The part is the outer shell of a rover's driven wheel. It carries the tyre and joins two side covers. Axial positions are from the wheel's middle plane, in mm.

- Tyre: foam-filled, bore 252, to be squeezed 1 all round; it slides on from one end and sits between rim flanges that start at ±45.
- Cover at −48: its lip, bore 254, reaches 3 over the shell.
- At +45 a gear flange 3 thick lies against the shell. Its register, 231.92 across and 5 long, enters the bore.
- Six M5 screws on a 243 circle at each end reach up to 11 into the shell.
- Gears up to 204 across turn inside.
- Load: 1,320 N on the wheel, 150 N m peak torque.
- Mud and water outside.
- Quantity: 80 a year.

Tyre, covers and gear must run true to one another, so the shell is turned. Thick 6061-T6 tube saves boring out a solid bar.

It runs from −48 to +45 mm. The outside is 253.92 mm, which slides into the cover's 254 mm lip and squeezes the tyre by 1 mm on the radius. The 232 mm bore centres the gear with 0.08 mm of play. That leaves an 11 mm wall, enough for M5 threads with 3 mm of metal on either side.

The threads are 16 mm deep, so screws that enter 11 mm never bottom. Between them the outside is turned down to 240 mm over 55 mm. This leaves a 4 mm wall and two lands 19 mm wide, on which the tyre sits, and takes off about 0.8 kg. The well starts 3 mm beyond the ends of the threads, so none breaks into it.

The part in OpenSCAD (millimetres):

```openscad
// Hub drum.

$fn = 96;
eps = 0.01;

SLIP = 0.04;
DRUM_D = 254;
DRUM_BORE = 232;
DRUM_Z = 48;
HUB_PCD = 243;
HUB_SCREWS = 6;
GEAR_FLANGE_T = 3;
DRUM_WELL = [240, -29, 26];  // the well between the tyre's seats: diameter, from, to

DRUM_TOP = DRUM_Z - GEAR_FLANGE_T;
SCREW_D = 5;
SCREW_DEPTH = 16;
BORE_CHAMFER = 0.5;
RIM_CHAMFER = 1;

module circle_of(d, count) {
    for (i = [0 : count - 1])
        rotate([0, 0, 360 * i / count])
            translate([d / 2, 0, 0])
                children();
}

// A turned profile with its chamfers as corners of their own.
module drum_profile() {
    inner = DRUM_BORE / 2;
    outer = DRUM_D / 2 - SLIP;
    difference() {
        polygon([
            [inner + BORE_CHAMFER, -DRUM_Z],
            [outer - RIM_CHAMFER, -DRUM_Z],
            [outer, -DRUM_Z + RIM_CHAMFER],
            [outer, DRUM_TOP - RIM_CHAMFER],
            [outer - RIM_CHAMFER, DRUM_TOP],
            [inner + BORE_CHAMFER, DRUM_TOP],
            [inner, DRUM_TOP - BORE_CHAMFER],
            [inner, -DRUM_Z + BORE_CHAMFER]
        ]);
        translate([DRUM_WELL[0] / 2, DRUM_WELL[1]])
            square([(DRUM_D - DRUM_WELL[0]) / 2, DRUM_WELL[2] - DRUM_WELL[1]]);
    }
}

difference() {
    rotate_extrude($fn = 360)
        drum_profile();
    for (z = [-DRUM_Z - eps, DRUM_TOP - SCREW_DEPTH])
        translate([0, 0, z])
            circle_of(HUB_PCD, HUB_SCREWS)
                cylinder(d = SCREW_D, h = SCREW_DEPTH + eps);
}
```
